A clamp body slides and turns on a polished 38 mm steel post and has to be locked by one hand lever without marking the post. Please design the threaded half of the lock.

The clamp has a cross bore of 18.05 mm whose axis passes 24 mm from the post's axis, so the bore cuts into the post's bore. Measure along it from the middle. The clamp's side is at 30 mm. The lever's M6 stud comes through the opposite half and reaches 19 mm past the middle. A 3 mm pin crosses the bore 21 mm out, its axis 9 mm from the bore's axis on the side away from the post; it must keep the piece from turning or falling out, yet let it move a little.

Someone will lean on the arm: take 20 N at 205 mm from the post. 450 a year.

Pulled inward by the stud, the nut should wedge against the post. So it is a plug of 18 mm with a scallop of the post's own 19 mm radius across its inner corner. Brass C360 is softer than the steel post, won't score it, and turns and taps freely.

It runs from 2 mm off the middle to the clamp's side, 28 mm long. The 2 mm is room to draw in. The M6 thread is 22 mm deep and blind, so the outer face stays closed; the stud engages 17 mm of it.

The lean gives 20 x 205 = 4,100 N mm, or 216 N of friction at 19 mm radius. With a friction of 0.15 that takes 1,440 N of pressure. The scallop's slope multiplies the stud's pull by at least 1.6 before friction, and both halves press, so about 1 N m at the lever is enough.

A flat 1.55 mm deep, with rounded ends, clears the pin by 0.05 mm: the nut can slide almost 2 mm each way but not turn.

The part in OpenSCAD (millimetres):

```openscad
// Cotter nut.

$fn = 96;

PITCH = 1;  // M6
CARBIDE_POINT = 140;
POST_D = 38;
CLAMP_D = 60;
COTTER_D = 18;
COTTER_Y = 24;
COTTER_GAP = 2;
COTTER_PIN = [21, 33];

r = COTTER_D / 2;
end = CLAMP_D / 2;
eps = 0.01;

// Tapped hole going up from the origin, with the core drill's run-on and point.
module tapped(d, depth, pitch) {
    core = d - pitch;
    run_on = 2 * pitch;
    tip = core / 2 / tan(CARBIDE_POINT / 2);
    rotate_extrude()
        polygon([
            [0, -eps], [d / 2, -eps], [d / 2, depth],
            [core / 2, depth], [core / 2, depth + run_on],
            [0, depth + run_on + tip]
        ]);
}

difference() {
    rotate_extrude()
        polygon([
            [0, COTTER_GAP], [r - 0.4, COTTER_GAP], [r, COTTER_GAP + 0.4],
            [r, end - 0.5], [r - 0.5, end], [0, end]
        ]);

    translate([-COTTER_Y, 0, 0])
        rotate([90, 0, 0])
            cylinder(d = POST_D, h = COTTER_D + 2 * eps, center = true, $fn = 192);

    // flat for the keeper pin
    translate([COTTER_PIN[1] - COTTER_Y - 1.55, 0, COTTER_PIN[0] - 5])
        rotate([90, 0, 0])
            linear_extrude(height = 2 * r, center = true)
                offset(r = 3.5) offset(delta = -3.5)
                    square(10);

    translate([0, 0, COTTER_GAP])
        tapped(6, 22, PITCH);
}
```
